- Joins a robot's roll hub to its forearm, and anchors the cables that pass between them.
- Datum: the hub's face, z = 0; the forearm's face is at z = 70.
- Hub: spigot of 119.9, 4 high; twelve M5 threads on a 139 circle, first at 15 degrees; a 5 mm dowel on that circle at 270.
- Forearm: 54 H7 bore; six holes for M8 on a 70 circle, first at 30 degrees, with screws driven from the forearm's side through a 15 flange; a 5 mm dowel on a 106 circle at 270.
- Cables: seven, 28 across, in a rubber insert 48 across and 22 long, squeezed to 20 from the hub's side by a ring with three M3 screws on a 56 circle at 60, 180 and 300 degrees.
- Load: 630 N m of bending and 200 N m of torsion at peak.
- Its weight burdens the joints behind it. 400 a year.

The two faces differ in size, so the neck is a cup: an open flange toward the hub and a thick end wall toward the forearm. I turn it from 6061 bar, which brings both faces and both spigot fits into line.

The barrel is 127 outside and 120 inside. Its section modulus is 40,800 mm³, so 630 N m gives 15 MPa. The flange is 150 across and 10 thick; the step to 127 leaves room for the M5 heads.

The end wall is 24 thick for two reasons. It holds the insert's seat, 20 deep, with 4 left, plus the spigot's length, as a shoulder round a bore of 34. And it gives the M8 screws long threads in aluminium: an M8 x 35 enters by 20, or 2.5 diameters. At peak the hardest-pulled one carries 4 x 630 / (6 x 0.07) = 6 kN. The M3 threads fall between the M8s.

A spigot of 53.96, 5 long, centres the forearm, and a blind dowel hole in each face holds the angle.

The part in build123d (millimetres):

```python
"""Neck."""

import math
from typing import NamedTuple
from build123d import *

LEAD = 0.5  # lead-in chamfer of seats and spigots
PLAY = 0.04  # taken off a spigot that slips into an H7 seat
PITCH = {3: 0.5, 4: 0.7, 5: 0.8, 6: 1, 8: 1.25, 10: 1.5, 12: 1.75, 16: 2, 20: 2.5}  # ISO 261, coarse
CLEARANCE = {3: 3.4, 4: 4.5, 5: 5.5, 6: 6.6, 8: 9, 10: 11, 12: 13.5, 16: 18}  # ISO 273
SINK = {3: 6.5, 4: 8, 5: 10, 6: 11, 8: 15, 10: 18, 12: 20, 16: 32}  # counterbores and spot faces
DOWN = (Align.CENTER, Align.CENTER, Align.MAX)
CUT = Mode.SUBTRACT


def facing(way, x=0, y=0, z=0):
    """The plane through (x, y, z) that looks along way. Its first axis is X, or Y if it looks along X."""
    normal = [float(way[0] + "1") * (axis == way[1]) for axis in "XYZ"]
    return Plane((x, y, z), x_dir=(0, 1, 0) if way[1] == "X" else (1, 0, 0), z_dir=normal)


def ring(pcd, count, start=0):
    return tuple((pcd / 2 * math.cos(a := math.radians(start + 360 * k / count)), pcd / 2 * math.sin(a)) for k in range(count))


class Holes(NamedTuple):
    """A pattern of holes that go down from face."""
    face: Plane
    spots: tuple
    d: float
    depth: float
    kind: str = "drill"  # or "ream", "tap", "tap through"
    sink: tuple = (0, 0)  # counterbore or spot face: diameter, depth
    pitch: float = 0

    @property
    def seats(self):
        """Where the heads bear."""
        return [self.face.location * Pos(u, v, -self.sink[1]) for u, v in self.spots]

    @property
    def drilled(self):
        """A blind thread is drilled two pitches deeper."""
        return self.depth + 2 * self.pitch if self.kind == "tap" else self.depth


def tapped(face, spots, m, depth, through=False, sink=(0, 0), pitch=0):
    return Holes(face, spots, m, depth, "tap through" if through else "tap", sink, pitch or PITCH[m])


def clear(face, spots, m, depth, sunk=0):
    return Holes(face, spots, CLEARANCE[m], depth, "drill", (SINK[m] * bool(sunk), sunk))


def drill(*patterns):
    """Cuts hole patterns into the part that is being built."""
    for holes in patterns:
        core = (holes.d - holes.pitch, holes.drilled) if holes.kind == "tap" else (0, 0)
        for d, depth in ((holes.d, holes.depth), holes.sink, core):
            if d:
                with Locations(*[holes.face.location * Pos(u, v) for u, v in holes.spots]):
                    Cylinder(d / 2, depth, align=DOWN, mode=CUT)


def outline(corners, plane=Plane.XY):
    """A face through corners (u, v), or (u, v, radius) where it is rounded."""
    face = Face(Wire.make_polygon([c[:2] for c in corners]))
    for u, v, radius in (c for c in corners if len(c) > 2):
        face = face.fillet_2d(radius, [face.vertices().sort_by_distance((u, v, 0))[0]])
    return plane * (face if face.normal_at().Z > 0 else -face)


def lathe(profile, plane=Plane.XY, mode=Mode.ADD):
    """Revolves a profile of (radius, height) about the plane's normal."""
    section = outline(profile, Plane(plane.origin, x_dir=plane.x_dir, z_dir=-plane.y_dir))
    return revolve(section, Axis(plane.origin, plane.z_dir), mode=mode)


GLAND_SEAT = (48, 20)
GLAND_TURN = 47
GLAND_SPOTS = ring(56, 3, GLAND_TURN)  # a pattern shared with other parts; here it is turned on to 60 degrees


def gland_threads(face):
    return tapped(face, GLAND_SPOTS, 3, 8)


NECK_REAR, NECK_FRONT = 295, 365
FOREARM_FLANGE = 15
FLANGE_FACE = (87, 3)
FOREARM_NECK_SEAT = facing("-X", NECK_FRONT), (54, FOREARM_FLANGE + FLANGE_FACE[1] + 1)
NECK_SPOTS = ring(70, 6, 30)
NECK_DOWEL = 5, 12  # one at each end of the neck
FOREARM_DOWEL_HOLE = Holes(FOREARM_NECK_SEAT[0], ring(106, 1, 90), NECK_DOWEL[0], NECK_DOWEL[1] / 2 + 1, "ream")


class Round(NamedTuple):
    """A turned piece: steps (diameter, from, to) along z, outside and inside. A fourth size is the diameter at the far end of a taper."""
    outer: tuple
    inner: tuple = ()


def contour(steps, way):
    """The (radius, z) corners of the steps, with a lead-in on each edge that stands out. way: 1 outside, -1 inside."""
    corners, radii = [], [(d / 2, (taper[0] if taper else d) / 2) for d, _, _, *taper in steps]
    for k, ((r0, r1), (_, z0, z1, *_)) in enumerate(zip(radii, steps)):
        first = k == 0 or way * (r0 - radii[k - 1][1]) > LEAD
        last = k == len(steps) - 1 or way * (r1 - radii[k + 1][0]) > LEAD
        corners += [(r0 - way * LEAD, z0), (r0, z0 + LEAD)] if first else [(r0, z0)]
        corners += [(r1, z1 - LEAD), (r1 - way * LEAD, z1)] if last else [(r1, z1)]
    return list(dict.fromkeys(corners))


def turn(shape):
    inside = contour(shape.inner, -1) or [(0, shape.outer[0][1]), (0, shape.outer[-1][2])]
    lathe(contour(shape.outer, 1) + inside[::-1])


NECK_D = 150
NECK_PILOT = 120
NECK_FLANGE_SPOTS = ring(139, 12, 15)
NECK_L, NECK_WALL, NECK_BORE = NECK_FRONT - NECK_REAR, 46, 34  # where its end wall begins
NECK = Round(((NECK_D, 0, 10), (127, 10, NECK_L), (FOREARM_NECK_SEAT[1][0] - PLAY, NECK_L, NECK_L + 5)),
             ((NECK_PILOT, 0, NECK_WALL), (GLAND_SEAT[0], NECK_WALL, NECK_WALL + GLAND_SEAT[1]), (NECK_BORE, NECK_WALL + GLAND_SEAT[1], NECK_L + 5)))
NECK_FLANGE_HOLES = clear(facing("+Z", z=10), NECK_FLANGE_SPOTS, 5, 10)
NECK_END_HOLES = tapped(facing("+Z", z=NECK_L), NECK_SPOTS, 8, NECK_L - NECK_WALL, True)
NECK_GLAND_HOLES = gland_threads(Plane(facing("-Z", z=NECK_WALL).location * Rot(0, 0, 60 - GLAND_TURN)))
NECK_DOWEL_HOLES = Holes(facing("-Z"), ring(139, 1, 90), NECK_DOWEL[0], NECK_DOWEL[1] / 2 + 1, "ream"), FOREARM_DOWEL_HOLE._replace(face=NECK_END_HOLES.face, spots=[(u, -v) for u, v in FOREARM_DOWEL_HOLE.spots])

with BuildPart() as neck:
    turn(NECK)
    drill(NECK_FLANGE_HOLES, NECK_END_HOLES, NECK_GLAND_HOLES, *NECK_DOWEL_HOLES)

result = neck.part
```
